The index finger of a robot hand has a hollow first segment with moving parts inside. Something must close its palm side, where the hand touches what it carries.

Datum: the knuckle pin; z toward the middle joint's pin at z = 32, y palmward.
1. The segment offers a flat face at y = 3.5, about 13.8 mm wide at the knuckle and 12.1 mm at the middle joint.
2. Two openings break that face: one 10.8 mm wide from the knuckle to z = 12.4, with a fixed lug in its middle from z = 8, and a pocket 9.4 mm wide from z = 15.4 toward the middle joint. Beside the lug, on the middle finger's side, a channel 3.1 mm wide joins the two. A link moves deeper inside.
3. When the finger folds, the fingertip covers this face up to about 8 mm from the middle pin.
4. Up to 50 N presses on this side, spread over the surface.
5. No screw heads or sharp edges where objects are held.

It is fitted last and needs no regular removal. Indoor use; 1,000 a year.

With no screws allowed and no regular removal, the cover is bonded on. It is a small, shallow shape with one pull direction, so I mould it in PC-ABS.

It runs from z = 6.5 to 22.2, which stays 9.8 mm from the middle pin and clear of the folded tip. Its width falls from 12.8 to 11.6 mm, following the segment and leaving a margin of metal at each side. The thickness is 1.2 mm. Spread over the cover, 50 N is 0.27 MPa; across the wider opening, 10.8 mm, that bends it to about 16 MPa at most, low for this plastic.

A lip 1 mm thick and 0.8 mm deep drops into the pocket with 0.1 mm of play, which locates the cover sideways and stops it toward the knuckle. The lip is open toward the joint, and the cover can slide that way: push it against the pocket's end at z = 15.4 and tape it there until the adhesive sets. The outer edges are rounded by 0.8 mm for held objects.

The model, in CadQuery:

```python
"""Index cover."""

import cadquery as cq

WALL = 1.2
EAR_R = 3.5
POCKET_HALF = 4.7
POCKET_Z = 15.4


def front(y=0):
    """Sketch in (x, z); extrudes toward -Y."""
    return cq.Workplane("XZ", origin=(0, y, 0))


def tongue(half, z0, r):
    """A tab up to the lip's open end, its lower corners rounded."""
    z1 = length - 10.4
    return (
        front(EAR_R)
        .polyline([(-half, z0), (half, z0), (half, z1), (-half, z1)])
        .close()
        .extrude(0.8)
        .edges("|Y and <Z")
        .fillet(r)
    )


length = 32

plate = (
    cq.Sketch()
    .polygon([(-6.4, 6.5), (6.4, 6.5), (5.8, length - 9.8), (-5.8, length - 9.8), (-6.4, 6.5)])
    .vertices()
    .fillet(2)
)
cover = front(EAR_R).placeSketch(plate).extrude(-WALL).faces(">Y").edges().fillet(0.8)

# a lip that finds the pocket
lip = tongue(POCKET_HALF - 0.1, POCKET_Z + 0.1, 1.6).cut(tongue(POCKET_HALF - 1.1, POCKET_Z + 1.1, 0.6))

result = cover.union(lip)
```
